Design a seat for the ends of a wheel suspension's coil spring. The spring is 45 mm outside, of 5 mm wire, and pushes with up to 756 N. One design should serve both ends; there are two springs per vehicle, so 240 seats a year.

The upper end bears on a flat steel plate. The lower end stands on the edge of a steel arm, which is only 12 mm wide, and one face of that arm lies in line with the spring's axis. So the half of the lower seat beyond that face hangs free. The arm tilts up to 4° as it swings.

The tyre's flank passes 26 mm from the spring's axis. The spring must not walk off its seat, and it sits low down in floor dust.

The seat must centre the coil and also bridge a support that holds only one side of it. Centring from inside keeps the outside no larger than the spring: a 45 mm disc leaves 3.5 mm to the tyre, where an outer rim would use that up.

The pilot is 33 mm in diameter inside a 35 mm coil. That 1 mm all round lets the spring tilt with the arm. It stands 8 mm above the 3 mm disc, with a 1.5 mm chamfer to lead the coil on.

The pilot is solid because it also stiffens the overhang. Half the force, 378 N, acts about 13 mm from the arm's face, giving 4.9 N m. The middle section, 33 × 11 mm, has a modulus of 665 mm³, so the stress is about 7 MPa.

It is turned from S235 bar, then welded to its support and coated with it.

The model, in CadQuery:

```python
"""Spring cup."""

import cadquery as cq

SPRING_D = 45
SPRING_WIRE = 5
SPRING_CUP_T = 3

CUP_PILOT = SPRING_D / 2 - SPRING_WIRE - 1

cup = (
    cq.Workplane("XY")
    .circle(SPRING_D / 2)
    .extrude(SPRING_CUP_T)
    .edges("%CIRCLE")
    .chamfer(0.5)
    .faces(">Z")
    .workplane()
    .circle(CUP_PILOT)
    .extrude(8)
    .faces(">Z")
    .edges()
    .chamfer(1.5)
)

result = cup
```
